An operator steers a lift arm by a handle on its control head. The handle slopes down 16° toward the hand and starts at the head's rear wall, whose inner face is 99 mm behind the front panel's face. Distances below run along the handle from the panel's face; those behind the panel are measured level. Left and right are as seen from the head.

- A bought rubber grip for 22 mm tube covers 102 to 205 mm.
- A clamp collar, 22.5 mm bore, sits round 13 mm.
- A thumb valve lies against the right-hand side, with two M5 threads, 10 mm deep, at 48 and 72 mm. Nothing may stick out on the left, where fingers pass.
- Inside the head, a prop stands under the handle, 14 to 39 mm behind the panel.
- A vertical 12 mm sliding pin crosses the handle's centre line 54 mm behind the panel. The handle is its upper guide.

Allow for a 200 N push at the middle of the grip. 60 a year.

The rubber grip fixes 22 mm outside. A 3 mm wall gives 753 mm³. With 200 N at the grip's middle, 170 mm beyond the prop, that makes 45 MPa. At the thumb valve's holes a sideways push makes about 50 MPa. Both are low for S235.

Stock tube is sawn to length, with its rear end mitred at 16° so that it meets the rear wall squarely for welding.

The valve's screws go in from the left through 9 mm holes, cross the tube and bear on the inside of the right wall. There the cutter leaves a flat seat 2.5 mm thick with a 5.5 mm hole. The heads are hidden inside, and no long screw can crush the tube.

The pin's hole is 12.1 mm and goes through both walls at the slope's angle. It is drilled after welding, in line with the pin's lower guide, so that the pin slides without binding.

CAD program (CadQuery, mm):

```python
"""Grip tube."""

import math
import cadquery as cq

GAUGE_14 = 1.9
GAUGE_11 = 3.04
CLEAR = {3: 3.4, 4: 4.5, 5: 5.5, 6: 6.6, 8: 9, 10: 11, 12: 13.5, 16: 17.5, 20: 22}  # ISO 273 medium
HEAD_BACK = -47
HEAD_FRONT = 51
HEAD_WALL_X = HEAD_BACK + GAUGE_14
PANEL_X = HEAD_FRONT + GAUGE_11
GRIP_DROOP = 16
GRIP_D = 22
GRIP_WALL = 3
GRIP_L = 205
THUMB_SEAT = 2.5
THUMB_ACCESS = 9
GRIP_BACK = (HEAD_WALL_X - PANEL_X) / math.cos(math.radians(GRIP_DROOP))
THUMB_X = 60
THUMB_SCREW = 12
STEM_PIN = (12, 100)
STEM_PIN_GUIDE = STEM_PIN[0] + 0.1

# everything behind the drooped head wall
slant = GRIP_D * math.tan(math.radians(GRIP_DROOP))
behind_wall = (
    cq.Workplane("XZ")
    .polyline([
        (GRIP_BACK + slant, -GRIP_D),
        (GRIP_BACK - slant, GRIP_D),
        (GRIP_BACK - 2 * GRIP_D, GRIP_D),
        (GRIP_BACK - 2 * GRIP_D, -GRIP_D),
    ])
    .close()
    .extrude(GRIP_D, both=True)
)

# the stem pin stands square to the floor, so it leans in the grip's frame
stem_pin = (
    cq.Workplane("XY")
    .center(-PANEL_X, 0)
    .circle(STEM_PIN_GUIDE / 2)
    .extrude(STEM_PIN[1], both=True)
    .rotate((0, 0, 0), (0, 1, 0), -GRIP_DROOP)
)

tube = (
    cq.Workplane("YZ", origin=(GRIP_L, 0, 0))
    .circle(GRIP_D / 2)
    .circle(GRIP_D / 2 - GRIP_WALL)
    .extrude(GRIP_BACK - GRIP_L - GRIP_D)
    .cut(behind_wall)
    .copyWorkplane(cq.Workplane("ZX", origin=(THUMB_X, GRIP_D / 2, 0)))
    .pushPoints([(0, -THUMB_SCREW), (0, THUMB_SCREW)])
    .cboreHole(CLEAR[5], THUMB_ACCESS, GRIP_D - THUMB_SEAT)
    .cut(stem_pin)
)

result = tube
```
